Mud and water, down to 1 m deep, must stay out of the bearings in a track's rotating idler drum, whose outboard end is open until this cover closes it. The cover seats on a flat face, the datum, at the bottom of a recess 120 mm wide and 40 deep; the face has a 62 mm bearing bore with a 1 mm chamfer and three blind M5 threads, 10 deep, on an 84 mm circle, and a fixed washer inside the bore comes to 3 mm below the datum while the drum turns round it. Sixty covers a year are needed, and they come off whenever the bearings are serviced.

Water pressure is a small load: 10 kPa on a 71 mm circle is 40 N. Sealing and clearance decide the shape.

The cover is a 96 mm disc, 5 mm thick. A 61.9 mm spigot centres it in the bore. It reaches in only 2 mm, so 1 mm stays free to the washer that stands still inside.

An O-ring of 2.5 mm cord lies in a face groove 1.9 deep, which squeezes it by 24% once the disc is down on metal. The groove ends at 72.8 mm diameter and the screw holes begin at 78.5. The screws are thus outside the seal and need none of their own. Under the groove 3.1 mm of metal remains.

It is turned from 6061 bar, the same metal as a light drum would have, and faced, and its groove is turned too. The holes are then drilled. The outer edge has a 1 mm chamfer, and the whole is anodised.

The model, in CadQuery:

```python
"""Idler cap."""

import cadquery as cq

CLEAR = {3: 3.4, 4: 4.5, 5: 5.5, 6: 6.6, 8: 9, 10: 11}
PILOT_PLAY = 0.06
DRIVE_BEARING = (30, 62, 16)
IDLER_BEARING = DRIVE_BEARING
IDLER_CAP_D, IDLER_CAP_T, IDLER_CAP_SPIGOT, IDLER_CAP_PCD = 96, 5, 2, 84

O_RING_DEPTH = 1.9
O_RING_GROOVE_W = 3.4
CAP_O_RING = 66


def sealed_pilot(body, d, length, o_ring):
    """Add a pilot under the body, and cut the O-ring's groove in the flange round it."""
    r, inner = (d - PILOT_PLAY) / 2, o_ring / 2
    return (
        body.faces("<Z").workplane(origin=(0, 0, 0))
        .circle(inner + O_RING_GROOVE_W).circle(inner).cutBlind(-O_RING_DEPTH)
        .faces("<Z").workplane(origin=(0, 0, 0))
        .circle(r).extrude(length)
        .edges("<Z").chamfer(0.6)
    )


cap = cq.Workplane("XY").circle(IDLER_CAP_D / 2).extrude(IDLER_CAP_T).edges(">Z").chamfer(1)
cap = sealed_pilot(cap, IDLER_BEARING[1] - 0.04, IDLER_CAP_SPIGOT, CAP_O_RING)
cap = (
    cap.faces(">Z").workplane(origin=(0, 0, 0))
    .polarArray(IDLER_CAP_PCD / 2, 180, 360, 3)
    .hole(CLEAR[5])
)

result = cap
```
